An arm hangs on the end of a 16 mm toothed belt with 10 mm pitch, and this piece ties that end to the arm's side, pulling up to 550 N along the belt at every dip. Take X out from the arm's side face, Y from the arm's centre line toward the belt, and Z along the belt: the belt's smooth back runs at X 10.9, centred on Y 36, and a toothed plate presses it from the arm's side with four M4 screws, 29 mm apart in Y and 40 mm in Z. The arm's 5 mm wall can be tapped M4 along Y 0, and a sliding tensioner, whose top lies 50 mm below the middle of this piece, has an M5 thread at X 15, Y 10 for a 100 mm draw screw. We build 300 a year.

Eight teeth share the pull at 69 N each, which makes the piece 80 mm long. Its section is a step: a 25 mm wide foot on the arm, and a 10 mm thick lug that lies flat on the belt's back.

The belt runs 36 mm beside the foot's screws and twists it with 550 x 36 = 19.8 N m. Four M4 screws at 20 mm pitch take this as 297 N sideways on the outer two; with their share of the pull that makes 330 N, which friction under the heads can hold. The heads are sunk 5.9 mm, so 15 mm of metal stays under them.

The draw screw's 5.5 mm hole runs the full 80 mm. That is deep for its drill, so it is drilled from both ends in a jig.

6061-T6 plate is enough, since the lug sees little more than 1 MPa. It is milled, tumbled and powder-coated.

The model, in CadQuery:

```python
"""Belt bracket."""

import cadquery as cq

CLEAR = {3: 3.4, 4: 4.5, 5: 5.5, 6: 6.6, 8: 9, 10: 11}
SINK = {4: 8, 5: 10, 6: 11, 8: 15}
GUIDE = {
    20: dict(rail_h=17.5, waist=14.6, screw=5, hole=6, head=9.5, sink=8.5, high=30, gap=4.6, wide=44, long=77.5, steel=50.5, along=36, across=32, deep=6),
    15: dict(rail_h=15, waist=11, screw=4, hole=4.5, head=7.5, sink=5.3, high=28, gap=4.3, wide=34, long=61.4, steel=39.4, along=26, across=26, deep=5),
}
BELT_BACK = 2
PULLEY_R = 30.9
BELT_R = PULLEY_R + BELT_BACK
SPACER_T = 2
FOOT_T = 19.5
COLUMN_H = 261
FLANGE_AT = cq.Vector(0, 0, FOOT_T + COLUMN_H)
FLANGE_T = 14.5
BEAM_AT = FLANGE_AT + cq.Vector(0, 0, FLANGE_T)
BEAM_H = 105
BEAM_TOP = BEAM_AT.z + BEAM_H
RAIL_SEAT = 1
CARRIAGE_AT = cq.Vector(35, 0, BEAM_TOP - RAIL_SEAT + GUIDE[20]["high"])
CARRIAGE_T = 16
DECK_Z = CARRIAGE_AT.z + CARRIAGE_T
UPRIGHT_AT = cq.Vector(CARRIAGE_AT.x, -15, DECK_Z)
CROSS_AT = cq.Vector(0, UPRIGHT_AT.y, 603)
SLIDE_T = 15
SLIDE_AT = CROSS_AT + cq.Vector(-470, -GUIDE[15]["high"] - SLIDE_T, 0)
STAGE_D = 30
STAGE_AT = cq.Vector(SLIDE_AT.x, SLIDE_AT.y - GUIDE[20]["high"] - STAGE_D / 2, 420)
ARM_PULLEY_W = 20
ARM_BELT_Y = STAGE_AT.y - STAGE_D / 2 - SPACER_T - ARM_PULLEY_W / 2
CLAMP_W = 38
CLAMP_L = 80
CLAMP_LUG = 10
CLAMP_SCREWS = (29, 40, 2, 2)  # pitches and counts along y and z
ARM_W = 44
ARM_D = 40
ARM_AT = cq.Vector(SLIDE_AT.x, STAGE_AT.y - STAGE_D / 2 - GUIDE[15]["high"] - ARM_D / 2, 361)
ARM_CLAMP_SCREWS = (1, 20, 1, 4)
BELT_LUG_H = BELT_R - ARM_W / 2 + CLAMP_LUG
DRAW_SCREW = [(15, 10)]


def belt_lug():
    """A foot on the arm's side, and a lug behind one end of the belt."""
    out, face, belt = BELT_LUG_H, BELT_LUG_H - CLAMP_LUG, ARM_BELT_Y - ARM_AT.y
    heel, toe = belt - CLAMP_W / 2 - 4, belt + CLAMP_W / 2
    return (
        cq.Workplane("XY")
        .polyline([(0, -12), (out, -12), (out, toe), (face, toe), (face, heel), (0, heel)])
        .close()
        .extrude(CLAMP_L / 2, both=True)
        .copyWorkplane(cq.Workplane("YZ", origin=(out, belt, 0)))
        .rarray(*CLAMP_SCREWS)
        .hole(CLEAR[4])
    )


def make_belt_bracket():  # takes the end of the belt that the arm hangs on
    return (
        belt_lug()
        .copyWorkplane(cq.Workplane("YZ", origin=(BELT_LUG_H, 0, 0)))
        .rarray(*ARM_CLAMP_SCREWS)
        .cboreHole(CLEAR[4], SINK[4], BELT_LUG_H - 15)
        .copyWorkplane(cq.Workplane("XY", origin=(0, 0, CLAMP_L / 2)))
        .pushPoints(DRAW_SCREW)
        .hole(CLEAR[5])
    )


result = make_belt_bracket()
```
